Fixed ring for a planetary stage of 7.75:1 with a 12-tooth sun and the carrier as output. Sizes in mm, z from the front.
- Planets: three, 34 teeth, module 0.4, 20°, profile shift +0.14, on a radius of 9.4, teeth from z 8.6 to 16.6.
- Seat: an aluminium tube bored 36.5, from z 8.2 on, with a wall of only 1.7 and a motor's stator bonded round it. The ring is pressed in from the rear.
- A 37 × 4 ball bearing is fitted behind, from z 17.9. Its outer ring rests on ours and may be touched only outside 34.6; its inner ring turns.
The peak is 14.8 N·m on the ring, 305 N at each planet. It runs in grease. Cost counts: we need 20,000 a year and want no grinding of internal teeth.

A ratio of 7.75 with a 12-tooth sun means 6.75 × 12 = 81 teeth. With the planets' own profile shift they mesh at exactly 9.4 mm.

A quench would warp a ring this thin, with 1.4 to 1.5 mm of wall over the tooth roots, and then the teeth would need grinding. I take 42CrMo4 tube already tempered to about 30 HRC, turn it and broach all the teeth at once. The price is softer flanks than case-hardened ones, so wear has to be tested.

The front 4.8 mm of the outside is a plain pilot of 36.52 mm. It enters first and sets the ring straight with a light press, which the thin tube can bear. Behind it a band of 36.35 mm takes a rolled knurl and retaining compound against the 14.8 N·m.

The teeth stop at z 17. The last 0.9 mm is bored to 34.6 mm, because tooth tips at 31.7 mm would rub the bearing's inner ring.

The model, in FreeCAD:

```python
"""Ring gear."""

import math
import FreeCAD as App
import Part
from FreeCAD import Vector

EDGE = 0.3
REAR_BEARING_Z = 17.9
MODULE = 0.4
RING_TEETH = 81
PLANET_SHIFT = 0.14
RING_BACKLASH = 0.02
PRESSURE_ANGLE = 20
RING_OD, RING_PRESS, RING_Z, RING_TEETH_END, RING_RIM_ID = 36.5, 0.02, 8.2, 17, 34.6
RING_BAND_D, RING_BAND_Z = 36.35, 13  # behind the plain pilot; its knurl is rolled up to 36.56, and the band takes shavings and retaining compound


def polar(r, degrees):
    return r * math.cos(math.radians(degrees)), r * math.sin(math.radians(degrees))


def half_section(points):
    """The section of a round piece from (radius, z) points."""
    corners = [Vector(r, 0, z) for r, z in points]
    return Part.Face(Part.makePolygon(corners + corners[:1]))


def flank(module, teeth, shift, thinned, root, tip, steps):
    """(radius, half angle of the tooth in degrees) along an involute flank."""
    alpha = math.radians(PRESSURE_ANGLE)
    base = module * teeth / 2 * math.cos(alpha)
    at_base = (math.pi / 2 + 2 * shift * math.tan(alpha) - thinned / module) / teeth + math.tan(alpha) - alpha
    first, last = (math.sqrt((max(r, base) / base) ** 2 - 1) for r in (root, tip))
    rolls = [first + (last - first) * k / steps for k in range(steps + 1)]
    return [(base * math.hypot(1, t), math.degrees(at_base - t + math.atan(t))) for t in rolls]


def toothed(teeth, side, z):
    """A wheel's outline at height z from one flank, with a tooth on +x."""
    edges = []
    for k in range(teeth):
        middle, after = k * 360 / teeth, (k + 1) * 360 / teeth
        rising, falling = ([Vector(*polar(r, middle + way * a), z) for r, a in side] for way in (-1, 1))
        falling.reverse()
        tip = Vector(*polar(side[-1][0], middle), z)
        root = Vector(*polar(side[0][0], (middle + after) / 2), z)
        next_foot = Vector(*polar(side[0][0], after - side[0][1]), z)
        for arc in (rising, (rising[-1], tip, falling[0]), falling, (falling[-1], root, next_foot)):
            edges.append(Part.Arc(*arc).toShape())
    return Part.Face(Part.Wire(edges))


def ring_flank():
    """The flank of a gap between the ring's inner teeth."""
    pitch_r = MODULE * (RING_TEETH / 2 + PLANET_SHIFT)
    return flank(MODULE, RING_TEETH, PLANET_SHIFT, -RING_BACKLASH, pitch_r - MODULE, pitch_r + 1.25 * MODULE, 2)


outside, band, side = (RING_OD + RING_PRESS) / 2, RING_BAND_D / 2, ring_flank()
ring = half_section([
    (0, RING_Z), (outside - EDGE, RING_Z), (outside, RING_Z + 2 * EDGE), (outside, RING_BAND_Z - EDGE), (band, RING_BAND_Z), (band, REAR_BEARING_Z),
    (RING_RIM_ID / 2, REAR_BEARING_Z), (RING_RIM_ID / 2, RING_TEETH_END), (0, RING_TEETH_END),
]).revolve(Vector(0, 0, 0), Vector(0, 0, 1), 360)
ring = ring.cut(toothed(RING_TEETH, side, RING_Z).extrude(Vector(0, 0, REAR_BEARING_Z - RING_Z)))

result = ring
Part.show(result)
```
